- Trips a limit switch near each end of a carriage's travel along a granite beam.
- The switch is inductive, 8 mm across, and senses steel up to 2 mm away. It rides with the carriage, with its face 13 mm above the beam's top.
- It must trip 21 mm before the carriage meets its rubber buffer, and stay tripped while the buffer is pressed in by 5 mm.
- The edge of a measuring scale lies 9 mm to one side of the switch's centre line.
- The beam can't be drilled here.
- 300 a year.

From tripping to a pressed buffer the switch travels 21 + 5 = 26 mm, so the steel under it must be at least that long. The cam is 28 mm.

It is 12 mm high, which leaves a 1 mm gap to the switch, half its range. At 12 mm wide it covers the 8 mm switch and keeps 3 mm from the scale.

Only the first 14 mm is a full block, and its 14 x 12 mm underside is bonded to the stone. The rest is a tongue 2 mm thick at the same height, pointing toward the end of the travel. The switch sees only the top face, and nothing touches the tongue.

Mild steel is what an inductive switch senses best. Bright 12 mm square bar already has the right section, so it is sawn to length and milled away under the tongue.

CAD program (build123d, mm):

```python
"""Limit cam. The block is bonded to the beam. Its tongue runs on along +x, toward the end of the travel."""

from build123d import *

CAM = (14, 12, 12)
CAM_TONGUE = (14, 2)  # length and thickness; it keeps the switch tripped until the buffer is pressed in
Z = Vector(0, 0, 1)


def mid(span):
    return (span[0] + span[1]) / 2


def size(span):
    return span[1] - span[0]


def about(half):
    return (-half, half)


def slab(xs, ys, zs, r=0, mode=Mode.ADD):
    """A block between limits, with its upright edges rounded."""
    with BuildSketch(Plane.XY.offset(zs[0])) as plan:
        with Locations((mid(xs), mid(ys))):
            RectangleRounded(size(xs), size(ys), r) if r else Rectangle(size(xs), size(ys))
    extrude(plan.sketch, size(zs), dir=Z, mode=mode)


(long, wide, high), (reach, thick) = CAM, CAM_TONGUE
with BuildPart() as cam:
    slab(about(long / 2), about(wide / 2), (0, high))
    slab((long / 2, long / 2 + reach), about(wide / 2), (high - thick, high))

result = cam.part
```
